- Cut canes bend under a machine's tail beam and spring up behind it. This part leads them down, past a drain valve and a hose.
- Datum: the hull's rear face (x = 0, forward positive), its flat underside (z = 0) and the centre plane.
- Tail beam: rear face at x = +86 mm, reaching down to z = −100.
- Drain valve: at y = 0, front at x = −78, lower end at z = −60. Its lever points back to x = −169 and opens the valve when it is lifted. A hand must reach it from behind.
- The hose lies just above z = 0 behind the hull, out to y = 240.
- The underside is flat to y = ±326.
- Load: about 300 N from a bundle of canes, anywhere.
- Wet soil and stones; 25 a year.

A ramp does this: its floor falls 20° toward the rear, runs on under the valve and its lever, and ends at x = −179 and z = −118. Its front edge starts 7 mm behind the tail beam, so few canes get between them. A 45 mm hole at x = −99, y = 0 lets the drain hose through; the hose comes off before the machine drives, since canes would catch it below the floor.

It is one U folded from 5 mm S235, 600 mm wide to cover the hose as well. The two cheeks are cut off at the same 20°, so they lie flat on the hull's underside for welding, over the front 71 mm of their edges; the other 222 mm stands out behind the hull.

The floor hangs only from the cheeks. With 300 N in the middle of 590 mm it sees 44 Nm. Even if the 63 × 5 mm strip between the hole and the lip carried all of that, it would see about 170 MPa, and S235 yields at 235 MPa. With 300 N at one end of the lip, the cheek there sees 54 Nm at the hull's rear face, which is about 23 MPa on its 53 × 5 mm section. The lip lies 113 mm below the hull's underside, so a hand can get in above it from behind.

A floor of 105 mm, down to the level of the valve's lower end, does not keep canes off the valve. Its lip is 40 mm higher than the tail beam's underside and 59 mm ahead of the valve: a cane that rises from the beam at 15 to 20° passes under the lip and strikes the valve, and one that the lip holds down can spring up just ahead of it. A cane that springs up under the valve's lever can also lift it and let the tank run out. So the floor and its cheeks run on to a length of 275 mm. That brings the lip 10 mm behind the lever's end and 18 mm below the tail beam: a cane that rises from the beam at 15 to 20° meets the floor between x = −22 and −38, ahead of the valve, and is let go only behind the lever. The valve ends 24 mm above the floor, which is enough to screw its 14 mm thread out.

The model, in CadQuery:

```python
"""Skid. A scoop under the tail; its origin is the lower lip, in the middle of its width.

It is drawn with its floor level and x up the ramp, and is fitted with its front raised by SKID_SLOPE.
TUB_Z (the hull's underside) and SKID_LIP (the lip's x and z) are in the machine's frame: z from the ground, x from a point 171 ahead of the hull's rear face.
"""

import math
import cadquery as cq

TUB_Z = 365
SKID_LIP, SKID_Y, SKID_L, SKID_SLOPE = (-350, 247), 300, 275, 20  # the lip lies behind the drain valve's lever
HOSE_X, HOSE_HOLE = -270, 45  # the drain hose's way through the floor; x is in the machine's frame
t, r = 5, 6  # the sheet's thickness and its inside bend radius

rise = math.tan(math.radians(SKID_SLOPE))
cheek = (TUB_Z - SKID_LIP[1]) / math.cos(math.radians(SKID_SLOPE))
hose_x = (HOSE_X - SKID_LIP[0]) / math.cos(math.radians(SKID_SLOPE))

inside = (
    cq.Workplane("XY")
    .box(SKID_L, 2 * (SKID_Y - t), cheek, centered=(False, True, False))
    .edges("|X and <Z")
    .fillet(r)
    .translate((0, 0, t))
)
hose_hole = cq.Workplane("XY").center(hose_x, 0).circle(HOSE_HOLE / 2).extrude(t)

skid = (
    cq.Workplane("XZ")
    .polyline([(0, 0), (SKID_L, 0), (SKID_L, cheek - SKID_L * rise), (0, cheek)])
    .close()
    .extrude(SKID_Y, both=True)
    .edges("|X and <Z")
    .fillet(r + t)
    .cut(inside)
    .cut(hose_hole)
)

result = skid
```
